A quadcopter's arm carries one motor, and its root is clamped between two flat plates. One shape must serve all four corners. Origin midway between the root screws, x toward the motor, mm.

- Root: M3 screws at (3.7, 5.3) and (-3.7, -5.3). The plates end near x = 5.
- Motor: axis at x = 116, four M3 screws on a 19 mm circle, at 45 degrees to x. A turning washer, 7 across, and a screw head hang 1.8 below its foot.
- Root origins from the aircraft's centre: front (±29, -25.5), swept 32 degrees from the cross axis; rear (±27.75, 25.5), swept 38.
- The arm can't swing on its screws.
- A fixed screw head, 5.7 across, lies between the plates at (-17.1, -1.4) or (-16.2, -0.4). The arm slides out past it along x.
- Thrust: 22 N upward. Propellers clear each other by 5.9 at rest.
- A cheap crash spare; 8,000 a year.

A flat outline can be turned over, so one shape serves left and right. It is drilled and routed from 5.5 mm phenolic laminate, the cheap sheet.

The root ends in angled faces that butt on the two neighbouring arms with 0.04 mm between them. With close 3.1 mm screw holes, that stops it swinging. A 7.8 mm slot, open at the inner end, clears the fixed screw head by about 0.35 mm and lets the arm slide out.

The shank is 16.6 mm wide near the root, where bending is greatest, and narrows to about 13.5 mm before the motor foot. An 11 mm hole clears the turning washer by 2 mm all round.

Stress at the outer root hole is about 32 MPa. Bend is the weakness: 22 x 110³ / (3 x 7,100 x 222) = 6 mm, which tips the propellers toward each other. A phenolic arm is for bench work only. For flight the same outline must be cut from carbon-epoxy of 50 GPa, which bends 0.9 mm.

CAD program (OpenSCAD, mm):

```openscad
// Arm. One shape for all four: two of them lie upside down.

$fn = 96;

M3_HOLE = 3.2;
M3_CLOSE_HOLE = 3.1;
ARM_T = 5.5;
ROOT_X = 29;
ROOT_Y = 25.5;
ARM_L = 116;
FRONT_SWEEP = 32;
REAR_SWEEP = 38;
ROOT_PITCH = 13;
ROOT_SKEW = 55;
ROOT_HALF = 10;
SHANK_HALF = 8.3;
NECK_HALF = 6.7;
FOOT_HALF = 14.2;
TOE_HALF = 10.4;
TOE_L = 20;
SHANK_FROM = 8;
SHANK_TO = 32;
NECK_X = 98;
BUTT_GAP = 0.04;
BUTT_Y = 6.5;
PRONG_Y = -6.3;
BUTT_X = (BUTT_GAP / 2 - ROOT_X + BUTT_Y * sin(FRONT_SWEEP)) / cos(FRONT_SWEEP);
REAR_ROOT_X = BUTT_GAP / 2 - BUTT_X * cos(REAR_SWEEP) + BUTT_Y * sin(REAR_SWEEP);
ARM_SIDE = [  // x, y, corner radius
    [0, ROOT_HALF, 10],
    [SHANK_FROM, SHANK_HALF, 10],
    [SHANK_TO, SHANK_HALF, 20],
    [NECK_X, NECK_HALF, 12],
    [ARM_L - 1, FOOT_HALF, 11],
    [ARM_L + 8, TOE_HALF, 6],
    [ARM_L + TOE_L - 5.5, TOE_HALF, 7]
];
HEAD_RELIEF_AT = [-16.6, -0.9];
HEAD_RELIEF_D = 7.8;
SHAFT_RELIEF_D = 11;
MOTOR_PCD = 19;  // standard motor foot: 4 x M3 on a 19 mm circle

function polar(r, angle) = r * [cos(angle), sin(angle)];

// The points of the arc of radius r that rounds corner p between its neighbours a and b.
function rounded(a, p, b, r) =
    let (
        u = (a - p) / norm(a - p),
        v = (b - p) / norm(b - p),
        half = acos(u * v) / 2,
        centre = p + (u + v) / norm(u + v) * r / sin(half),
        start = p + u * r / tan(half) - centre,
        from = atan2(start[1], start[0]),
        sweep = (180 - 2 * half) * sign(cross(v, u)),
        steps = max(1, ceil(abs(sweep) * $fn / 360))
    )
    [for (i = [0 : steps]) centre + polar(r, from + sweep * i / steps)];

// A polygon with a radius at each corner.
module outline(corners) {
    n = len(corners);
    xy = [for (c = corners) [c[0], c[1]]];
    polygon([
        for (i = [0 : n - 1])
            let (r = corners[i][2])
            each r > 0 ? rounded(xy[(i + n - 1) % n], xy[i], xy[(i + 1) % n], r) : [xy[i]]
    ]);
}

ROOT_HOLES = [for (way = [1, -1]) polar(way * ROOT_PITCH / 2, ROOT_SKEW)];
MOTOR_HOLES = [for (k = [0 : 3]) polar(MOTOR_PCD / 2, 45 + 90 * k)];

// The face that meets the arm of the same side, then the two that meet the other side:
// one on a front arm, one on a rear arm.
function root_nose() =
    let (
        lean = (REAR_SWEEP - FRONT_SWEEP) / 2,
        half = (REAR_SWEEP + FRONT_SWEEP) / 2,
        reach = (2 * ROOT_Y * cos(lean) + (ROOT_X - REAR_ROOT_X) * sin(lean) - BUTT_GAP) / 2,
        heel = -(reach - ROOT_HALF * cos(half)) / sin(half),
        tip = -(reach + PRONG_Y * cos(half)) / sin(half)
    )
    [
        [heel, -ROOT_HALF, 2],
        [tip, PRONG_Y, 1],
        [tip, BUTT_Y + (tip - BUTT_X) / tan(FRONT_SWEEP), 0],
        [BUTT_X, BUTT_Y, 0],
        [BUTT_X + (ROOT_HALF - BUTT_Y) * tan(REAR_SWEEP), ROOT_HALF, 1]
    ];

corners = concat(
    root_nose(),
    ARM_SIDE,
    [[ARM_L + TOE_L, 0, 11]],
    [for (i = [len(ARM_SIDE) - 1 : -1 : 0]) [ARM_SIDE[i][0], -ARM_SIDE[i][1], ARM_SIDE[i][2]]]
);

linear_extrude(ARM_T)
    difference() {
        outline(corners);
        for (at = ROOT_HOLES)
            translate(at) circle(d = M3_CLOSE_HOLE);
        for (at = MOTOR_HOLES)
            translate([ARM_L, 0] + at) circle(d = M3_HOLE);
        // forked round the head of a stack screw, so that the arm pulls out with only its own screws undone
        translate(HEAD_RELIEF_AT) {
            circle(d = HEAD_RELIEF_D);
            translate([-ROOT_X, -HEAD_RELIEF_D / 2]) square([ROOT_X, HEAD_RELIEF_D]);
        }
        translate([ARM_L, 0]) circle(d = SHAFT_RELIEF_D);
    }
```
